This part closes the front of an air cylinder, lets the rod out and carries the cylinder on a customer's plate. Distances run from the face that meets the plate.
- Plate: 3.2 mm thick, 19.05 mm hole, clamped by a 3/4-16 UNF nut 10.7 mm thick at 35 N m
- Rod: 11.1 mm, on the axis; retracted, its wrench flats start 14.7 mm ahead
- Rod bearing: sleeve 12.74 mm outside, 9.5 mm long
- Rod seal: U-cup 17.5 mm outside, 3.2 mm long, 18 mm over its free lips
- Tube: 38.1 mm bore with a lead-in 0.3 mm deep and 0.8 mm long at its mouth, 39.6 mm outside, ending 24 mm behind; its last 2.7 mm is finally rolled in to 36.1 mm inside, with a 60° flank
- Tube seal: O-ring 35.5 × 1.5 mm
- Piston: 26 mm hub stops 33.5 mm behind; air must get past it
- Side port: 1/8 NPT; fittings reach 7 mm deep
- 17.2 bar, 1,961 N pulling on the nut
- 3,000 a year

Nearly every surface is round about the rod, so I turn the head from 6061-T6 bar and mill only the air slot. The nose is 14.3 mm long, which holds the plate and nut and stops short of the rod's flats. A 19 mm pilot centres the plate.

The bearing presses into a 12.7 mm seat inside the nose, 0.04 mm tight. That leaves 2.2 mm under the thread root. The seat ends ahead of the thread relief, where the wall is 2.75 mm.

The rod seal goes in from behind. An 18.5 mm airway clears its lips, then a 20° ramp leads over a 16 mm ridge into a 17.5 mm groove, so no retainer is needed. The port sits at 16 mm, where its 8.7 mm drilling clears the ramp by 1 mm. Its thread is 9 mm deep.

The spigot is 38.05 mm across, with the rolling groove next to the shoulder and the O-ring inboard of it. A slot 33 mm long crosses the stop face and feeds air past the hub.

The model, in FreeCAD:

```python
"""Front head. Origin: the middle of the mounting face."""

import math
import FreeCAD as App
import Part
from FreeCAD import Vector

INCH = 25.4
BORE = 1.5 * INCH
BODY_D = 39.6
CORNER = 1.2  # chamfer round the mounting face
EDGE = 0.3  # broken edges
LEAD = 0.5  # lead-in of bores
NOSE_D = 3 / 4 * INCH
PORT_D = 10.24
PORT_TAPER = 1 / 16  # on the diameter
PORT_DRILL = 8.7
PORT_DEPTH = 9
PORT_MOUTH = 11
NECK_DEPTH = 1
NECK_LAND = 2.7
NECK_ANGLE = 60  # the full wall hooks behind this flank, and holds four times the thrust at the highest pressure
NECK_ROOT_R, NECK_CREST_R = 1.1, 0.5  # on the tube's inner side
SHOULDER_EDGE = 0.1  # leaves a flat ring 0.35 wide under the straight tube's end, which sets the stroke
NECK_D = BORE - 2 * NECK_DEPTH
SPIGOT_D, SPIGOT_L = BORE - 0.05, 9.5
SPIGOT_LEAD_L = 1.2
ORING_AT = 5.8  # from the shoulder
ORING_GROOVE_D, ORING_GROOVE_W = 35.7, 2
SLOT_L, SLOT_W, SLOT_DEPTH = 33, 4, 1.5  # lets air past the piston's hub
HEAD_L = 24
PORT_AT = 16  # behind the mounting face
NOSE_L = 14.3
NOSE_CHAMFER = 1
PILOT_D, PILOT_L = 19, 1.2  # centres in the 3/4 in hole of a bracket
PILOT_ANGLE = 30  # lead-in from the relief's floor, which lifts the bracket onto the pilot
NOSE_RELIEF_D, NOSE_RELIEF_R = 17, 0.6
NOSE_RELIEF_W = 3.2
SEAT_D, SEAT_L = INCH / 2, 9.7  # the bushing's seat, H7; it ends ahead of the relief
THROAT_D = 11.5  # backs the rod cup's heel
GLAND_D, GLAND_W = 17.5, 4  # groove for a 7/16 x 11/16 in U-cup
GLAND_AT = 2.5  # behind the mounting face
RIDGE_D, RIDGE_L, RIDGE_ANGLE = 16, 0.7, 20  # the rod cup is pushed up this ramp, and snaps in behind the ridge
AIRWAY_D = 18.5  # wider than the rod cup, which passes the port's edge untouched
NOSE_THREAD_X = PILOT_L + NOSE_RELIEF_W
INNER_FACE_X = -HEAD_L - SPIGOT_L  # the front head's stop for the piston
RIDGE_X = -GLAND_AT - GLAND_W - RIDGE_L  # the top of its ramp


def ramp(small_d, large_d, angle):
    """The length of a cone between two diameters, whose side stands at that angle to the axis."""
    return (large_d - small_d) / 2 / math.tan(math.radians(angle))


def neck_flank(d):
    """How far from a cap's shoulder the flank of the rolling groove reaches the diameter d."""
    return NECK_LAND + ramp(NECK_D, d, NECK_ANGLE)


SPIGOT_OUTLINE = [
    (SPIGOT_L, SPIGOT_D / 2 - LEAD),
    (SPIGOT_L - SPIGOT_LEAD_L, SPIGOT_D / 2),
    (neck_flank(SPIGOT_D), SPIGOT_D / 2, NECK_CREST_R),
    (NECK_LAND, NECK_D / 2, NECK_ROOT_R),
    (0, NECK_D / 2),
]
NOSE_OUTLINE = [
    (NOSE_L, NOSE_D / 2 - NOSE_CHAMFER),
    (NOSE_L - NOSE_CHAMFER, NOSE_D / 2),
    (NOSE_THREAD_X, NOSE_D / 2),
    (NOSE_THREAD_X - ramp(NOSE_RELIEF_D, NOSE_D, 45), NOSE_RELIEF_D / 2, NOSE_RELIEF_R),
    (PILOT_L + ramp(NOSE_RELIEF_D, PILOT_D, PILOT_ANGLE), NOSE_RELIEF_D / 2, NOSE_RELIEF_R),
    (PILOT_L, PILOT_D / 2),
    (0, PILOT_D / 2),
]
AIRWAY_OUTLINE = [
    (INNER_FACE_X, AIRWAY_D / 2 + LEAD),
    (INNER_FACE_X + LEAD, AIRWAY_D / 2),
    (RIDGE_X - ramp(RIDGE_D, AIRWAY_D, RIDGE_ANGLE), AIRWAY_D / 2),
    (RIDGE_X, RIDGE_D / 2),
    (-GLAND_AT, RIDGE_D / 2),
]


def section(corners):
    """Half section of a round piece."""
    points = [Vector(corner[0], corner[1], 0) for corner in corners]
    bends = []  # each corner's point, or the three points of its arc
    for i, corner in enumerate(corners):
        point = points[i]
        if len(corner) < 3:
            bends.append([point])
            continue
        radius = corner[2]
        back = (points[i - 1] - point).normalize()
        ahead = (points[(i + 1) % len(points)] - point).normalize()
        half = back.getAngle(ahead) / 2
        reach = radius / math.tan(half)
        middle = point + (back + ahead).normalize() * (radius / math.sin(half) - radius)
        bends.append([point + back * reach, middle, point + ahead * reach])
    edges = []
    for i, bend in enumerate(bends):
        edges.append(Part.LineSegment(bends[i - 1][-1], bend[0]).toShape())
        if len(bend) == 3:
            edges.append(Part.Arc(*bend).toShape())
    return Part.Face(Part.Wire(edges))


def band(x0, x1, d0, d1):
    """Half section of a groove, bore or step, from x0 to x1 and between two diameters."""
    return section([(x0, d0 / 2), (x1, d0 / 2), (x1, d1 / 2), (x0, d1 / 2)])


def turn(profile):
    """The round piece with that half section."""
    return profile.revolve(Vector(0, 0, 0), Vector(1, 0, 0), 360)


def spigot():
    """A cap's spigot, from its shoulder toward +X: rolling groove, O-ring groove and air slot."""
    plug = turn(section([(0, 0), (SPIGOT_L, 0), *SPIGOT_OUTLINE]))
    groove = band(ORING_AT - ORING_GROOVE_W / 2, ORING_AT + ORING_GROOVE_W / 2, ORING_GROOVE_D, BODY_D)
    plug = plug.cut(turn(groove))
    r = SLOT_W / 2
    y = SLOT_L / 2 - r
    a, b = Vector(SPIGOT_L, -y, -r), Vector(SPIGOT_L, y, -r)
    c, d = Vector(SPIGOT_L, y, r), Vector(SPIGOT_L, -y, r)
    slot = Part.Wire([
        Part.LineSegment(a, b).toShape(),
        Part.Arc(b, Vector(SPIGOT_L, SLOT_L / 2, 0), c).toShape(),
        Part.LineSegment(c, d).toShape(),
        Part.Arc(d, Vector(SPIGOT_L, -SLOT_L / 2, 0), a).toShape(),
    ])
    return plug.cut(Part.Face(slot).extrude(Vector(-SLOT_DEPTH, 0, 0)))


def port(through):
    """The room of a 1/8 NPT port, from its mouth toward -Z: drilling, tapered thread and countersink."""
    sink = (PORT_MOUTH - PORT_DRILL) / 2
    drilling = Part.makeCylinder(PORT_DRILL / 2, through, Vector(0, 0, -through))
    thread = Part.makeCone(
        (PORT_D - PORT_TAPER * PORT_DEPTH) / 2, PORT_D / 2, PORT_DEPTH, Vector(0, 0, -PORT_DEPTH)
    )
    countersink = Part.makeCone(PORT_DRILL / 2, PORT_MOUTH / 2, sink, Vector(0, 0, -sink))
    return drilling.fuse(thread).fuse(countersink).removeSplitter()


head = turn(section([
    (-HEAD_L, 0),
    (0, 0),
    (0, BODY_D / 2 - CORNER),
    (-CORNER, BODY_D / 2),
    (-HEAD_L + SHOULDER_EDGE, BODY_D / 2),
    (-HEAD_L, BODY_D / 2 - SHOULDER_EDGE),
]))
placement = App.Placement(Vector(-HEAD_L, 0, 0), App.Rotation(Vector(0, 0, 1), 180))
head = head.fuse(spigot().transformed(placement.toMatrix()))
# Nose: thread, relief, lead-in and pilot
head = head.fuse(turn(section([(0, 0), (NOSE_L, 0), *NOSE_OUTLINE]))).removeSplitter()
# The rod's way: bushing seat, throat, cup groove, ridge and airway
head = head.cut(turn(section([
    (NOSE_L - SEAT_L, 0),
    (NOSE_L, 0),
    (NOSE_L, SEAT_D / 2 + EDGE),
    (NOSE_L - EDGE, SEAT_D / 2),
    (NOSE_L - SEAT_L, SEAT_D / 2),
])))
head = head.cut(turn(band(-GLAND_AT, NOSE_L - SEAT_L, 0, THROAT_D)))
head = head.cut(turn(band(-GLAND_AT - GLAND_W, -GLAND_AT, 0, GLAND_D)))
head = head.cut(turn(section([(-GLAND_AT, 0), (INNER_FACE_X, 0), *AIRWAY_OUTLINE])))
head = head.cut(port(BODY_D / 2).translated(Vector(-PORT_AT, 0, BODY_D / 2)))

result = head.removeSplitter()
Part.show(result)
```
